The body of a five-digit stroke counter. Datum: wheel axis and open left end (z 0). Bracket face 13.5 mm behind the axis, M4 holes 12.25 mm above and below, z 12. Inside: 17.8 mm wheels, thrusting right at z 17.975; 2 mm wide tails reaching 9.65 mm back, up to z 15; a rocker with 2 mm bore, 6.5 mm in front, z 18.1–19.3; a 17 mm crank, z 19.5–20.3, whose arms stop on 4.6 mm wide posts, 6.5 mm out at 60°, 180° and 300° from the back, with 500 N mm; a 7.75 mm coil round a 6.2 mm hub, ending at z 23.1, with a radial leg at 37°. A 2.9 mm shaft leaves to a lever at z 24.5. Window, 17.2 × 7.1 × 1.2 mm, in front at z 10.1; 1 mm cap at the left end. Dusty indoor cabinets; 100,000 a year.

Everything inside enters from the left, so I mould barrel, end wall and flange in one piece of polycarbonate and pull the core out that way, with 0.5° draft. Slides form the window's seat and the flange's back. The barrel's round wall is 1.3 mm thick, and 1 mm at the mouth. The inside narrows to 9.14 mm radius at the innermost wheel, which leaves 0.24 mm round it.

The three posts are cored from outside to keep the plastic even. The front one carries a 1.9 mm stud for the rocker. The stud's end and two pads take the wheels' thrust. A groove 2.05 mm wide at its narrow end holds the tails and stays 0.2 mm clear of their ends.

A ring 0.3 mm deep in the end wall takes the coil's last turn, with a slot for its leg. A small boss lengthens the 3 mm shaft bearing to 1.6 mm. The front wall is 2.3 mm thick, so that the window lies flush on a 0.7 mm ledge. The mounting holes widen from 4.5 to 5.5 mm at the back, so a short screw can tilt in past the barrel.

CAD program (CadQuery, mm):

```python
"""Housing."""

from math import acos, asin, atan2, cos, degrees, hypot, pi, radians, sin, tan
import cadquery as cq

DRAFT = 0.5
PLAY, FINE_PLAY = 0.1, 0.05  # across the bearings of the drive and of the register, off the shaft; the drive is greased, the register runs dry
GAP = 0.1  # on each side of a piece that moves
EDGE_R, ROOT_R = 0.2, 0.3  # outside edges, inside corners
SCAR_H = 0.5  # room for the scar of a pin gate
BARREL_L, BARREL_R = 24, 10.6
FRONT, FRONT_H = 12.6, 10
WALL, END_WALL, FRONT_WALL = 1.3, 1.2, 2.3
FLOOR = BARREL_L - END_WALL
WINDOW_L, WINDOW_H, WINDOW_Z, LEDGE = 17.3, 7.2, 10.1, 0.7
RELIEF_W = 1.4  # a pocket in the ledge takes the scar of the window's gate
POST_R, RECESS_D = 6.5, 2.6  # three recesses round the shaft
POST_D, STOP_AT = 4.6, 60  # a post stands behind each recess
BOSS_D, BOSS_H, BEARING_D = 5, 0.4, 3  # the shaft's outer bearing
PIVOT_D, PAD_R = 2, 8.1  # the rocker's pivot, and where the thrust pads for the units wheel begin
WINDOW_T = 1.2
CAP_T = 1
SEAT_R, SEAT_H, SEAT_SLOT_L, SEAT_SLOT_W = 4.3, 0.3, 8.4, 1.5  # a seat in the end wall for the return spring's last turn and its leg
MOUTH_WALL = 1  # the wall steps down to this at the mouth, and the cap lands on the step
FLANGE_L, FLANGE_H, FLANGE_T, FLANGE_X = 22, 33.2, 2.5, 11
FLANGE_Z = (BARREL_L - FLANGE_L) / 2
MOUNT_D, MOUNT_PITCH = 4.5, 24.5  # two clearance holes for M4 to ISO 273
MOUNT_FLARE_D = 5.5  # they widen to the back, so that a screw tilts in and out past the barrel
NECK_H = 8  # joins barrel and flange, and is cored from behind
WHEELS = 5
WHEEL_PITCH = 3.2
WHEEL_W = 2.95
WHEEL_Z = [WINDOW_Z + ((WHEELS - 1) / 2 - i) * WHEEL_PITCH - WHEEL_W / 2 for i in range(WHEELS)]  # left faces, units first
PAD_Z = WHEEL_Z[0] + WHEEL_W
TAIL_W = 2
GROOVE_R = 9.85
GROOVE_L = WHEEL_Z[0] + ROOT_R
ROCKER_T = 1.2
ROCKER_Z = PAD_Z + GAP
POST_Z = ROCKER_Z + ROCKER_T + GAP
POST_H = FLOOR - POST_Z
CRANK_HUB_D = 6.2
WIRE_D = 0.55
FIXED_LEG = STOP_AT - degrees(asin((POST_D + WIRE_D) / 2 / POST_R))
WINDOW_FACE = cq.Plane(
    cq.Location((-FRONT, 0, 0), (0, 1, 0), DRAFT) * cq.Location((0, 0, WINDOW_Z), (0, 1, 0), -90)
)


def barrel_outline(inset=0):
    """A circle with two tangents that run to the flat front; inside, the front keeps a thicker wall for the window."""
    tangent = pi - atan2(FRONT_H / 2, FRONT) - acos(BARREL_R / hypot(FRONT, FRONT_H / 2))
    r = BARREL_R - inset
    front = inset + FRONT_WALL - WALL - FRONT if inset else -FRONT
    corner = (r - front * cos(tangent)) / sin(tangent)
    return (
        cq.Workplane("XY")
        .moveTo(r * cos(tangent), -r * sin(tangent))
        .threePointArc((r, 0), (r * cos(tangent), r * sin(tangent)))
        .lineTo(front, corner)
        .lineTo(front, -corner)
        .close()
    )


# barrel
housing = (
    barrel_outline()
    .extrude(BARREL_L, taper=DRAFT)
    .edges()
    .filter(
        lambda e: e.Center().z > BARREL_L - 0.01
        or (e.Center().x < 0.5 - FRONT and e.Center().z > 1)
    )
    .fillet(EDGE_R)
)

# flange and neck; the flange's back has no draft
flange_mid = FLANGE_X + FLANGE_T / 2
flange_r = (FLANGE_T + FLANGE_L * tan(radians(DRAFT))) / 2
flange_y = FLANGE_H / 2 - flange_r
flange = (
    cq.Workplane("XY", origin=(0, 0, FLANGE_Z))
    .moveTo(flange_mid - FLANGE_X / 2, -NECK_H / 2)
    .lineTo(flange_mid - flange_r, -NECK_H / 2)
    .lineTo(flange_mid - flange_r, -flange_y)
    .threePointArc((flange_mid, -FLANGE_H / 2), (flange_mid + flange_r, -flange_y))
    .lineTo(flange_mid + flange_r, flange_y)
    .threePointArc((flange_mid, FLANGE_H / 2), (flange_mid - flange_r, flange_y))
    .lineTo(flange_mid - flange_r, NECK_H / 2)
    .lineTo(flange_mid - FLANGE_X / 2, NECK_H / 2)
    .close()
    .extrude(FLANGE_L, taper=DRAFT)
)
behind = (
    cq.Workplane("YZ", origin=(FLANGE_X + FLANGE_T, 0, 0))
    .rect(2 * FLANGE_H, 4 * BARREL_L)
    .extrude(FLANGE_T)
)
housing = housing.union(flange.cut(behind))
neck_end = (  # the neck runs on to the mouth
    cq.Workplane("XY")
    .box(FLANGE_T, NECK_H, FLANGE_Z, centered=(True, True, False))
    .translate((FLANGE_X - FLANGE_T / 2, 0, 0))
)
housing = housing.union(neck_end)

core_l, core_h = FLANGE_L - FLANGE_T, NECK_H - FLANGE_T
core_draft = FLANGE_T * tan(radians(2 * DRAFT))
core_back = cq.Sketch().rect(core_l, core_h).vertices().fillet(WALL)
core_front = (
    cq.Sketch()
    .rect(core_l - 2 * core_draft, core_h - 2 * core_draft)
    .vertices()
    .fillet(WALL - core_draft)
)
core = (
    cq.Workplane(cq.Plane(origin=(FLANGE_X + FLANGE_T, 0, BARREL_L / 2), xDir=(0, 0, 1), normal=(-1, 0, 0)))
    .placeSketch(core_back, core_front.moved(cq.Location((0, 0, FLANGE_T))))
    .loft(ruled=True)
)
housing = housing.cut(core)

mounts = cq.Workplane("YZ", origin=(FLANGE_X, 0, BARREL_L / 2)).rarray(MOUNT_PITCH, 1, 2, 1)
flare = cq.Solid.makeCone(MOUNT_D / 2, MOUNT_FLARE_D / 2, FLANGE_T)
housing = housing.cut(mounts.circle(MOUNT_D / 2).extrude(FLANGE_T, both=True))
housing = housing.cut(mounts.eachpoint(lambda loc: flare.moved(loc), useLocalCoordinates=True))

# its room, the cap's seat and the groove for the carriers' tails
housing = housing.cut(barrel_outline(WALL).extrude(FLOOR, taper=DRAFT).edges(">Z").fillet(ROOT_R))
housing = housing.cut(barrel_outline(MOUTH_WALL).extrude(CAP_T, taper=DRAFT))
groove_draft = GROOVE_L * tan(radians(DRAFT))
groove = (
    cq.Workplane("XY")
    .center(GROOVE_R / 2, 0)
    .rect(GROOVE_R + 2 * groove_draft, TAIL_W + FINE_PLAY + 2 * groove_draft)
    .extrude(GROOVE_L, taper=DRAFT)
)
housing = housing.cut(groove)

# the return spring's seat
seat_slot = (
    cq.Workplane("XY", origin=(0, 0, FLOOR))
    .box(SEAT_SLOT_L, SEAT_SLOT_W, SEAT_H, centered=(False, True, False))
    .edges("|Z")
    .fillet(ROOT_R)
    .rotate((0, 0, 0), (0, 0, 1), FIXED_LEG)
)
hub = cq.Workplane("XY", origin=(0, 0, FLOOR)).circle(CRANK_HUB_D / 2).extrude(SEAT_H)
seat = (
    cq.Workplane("XY", origin=(0, 0, FLOOR))
    .circle(SEAT_R)
    .extrude(SEAT_H)
    .union(seat_slot)
    .cut(hub)
)
housing = housing.cut(seat)

# three posts whose flat sides stop the crank: two join the wall, the front one carries the stud
for angle, end in (
    (STOP_AT, BARREL_R - WALL),
    (180, POST_R + POST_D / 2),
    (-STOP_AT, BARREL_R - WALL),
):
    post = (
        cq.Workplane("XY", origin=(0, 0, FLOOR + SEAT_H))
        .moveTo(end, -POST_D / 2)
        .lineTo(end, POST_D / 2)
        .lineTo(POST_R, POST_D / 2)
        .threePointArc((POST_R - POST_D / 2, 0), (POST_R, -POST_D / 2))
        .close()
        .extrude(POST_H + SEAT_H, taper=DRAFT)
        .mirror("XY", (0, 0, FLOOR + SEAT_H))
        .rotate((0, 0, 0), (0, 0, 1), angle)
    )
    housing = housing.union(post)

# the stud and two pads; the units wheel bears on their ends
stud = (
    cq.Workplane("XY", origin=(0, 0, PAD_Z))
    .center(-POST_R, 0)
    .circle((PIVOT_D - PLAY) / 2)
    .extrude(POST_Z - PAD_Z)
)
pads = (
    cq.Workplane("XY", origin=(0, 0, PAD_Z))
    .polarArray((PAD_R + BARREL_R - WALL) / 2, -STOP_AT, 2 * STOP_AT, 2)
    .rect(BARREL_R - WALL - PAD_R, WALL)
    .extrude(POST_Z - PAD_Z)
)
housing = housing.union(stud).union(pads)

# recesses and shaft bearing
recess = cq.Solid.makeCone(RECESS_D / 2 - POST_H * sin(radians(2 * DRAFT)), RECESS_D / 2, POST_H)
recesses = (
    cq.Workplane("XY", origin=(0, 0, BARREL_L - POST_H))
    .polarArray(POST_R, STOP_AT, 360, 3)
    .eachpoint(lambda loc: recess.moved(loc), useLocalCoordinates=True)
)
end_face = cq.Workplane("XY", origin=(0, 0, BARREL_L))
boss = end_face.circle(BOSS_D / 2).extrude(BOSS_H, both=True)
bearing = (
    cq.Workplane("XY", origin=(0, 0, BARREL_L))
    .circle(BEARING_D / 2)
    .extrude(END_WALL, both=True)
)
housing = housing.cut(recesses).union(boss).cut(bearing)

# window seat and opening
window_seat = cq.Workplane(WINDOW_FACE).box(WINDOW_L, WINDOW_H, 2 * WINDOW_T)
opening = cq.Workplane(WINDOW_FACE).box(WINDOW_L - 2 * LEDGE, WINDOW_H - 2 * LEDGE, 3 * FRONT_WALL)
relief = (
    cq.Workplane(WINDOW_FACE)
    .center(WINDOW_L / 4, 0)
    .rect(WINDOW_L / 2, RELIEF_W)
    .extrude(-(WINDOW_T + SCAR_H))
)
housing = housing.cut(window_seat).cut(opening).cut(relief)

result = housing
```
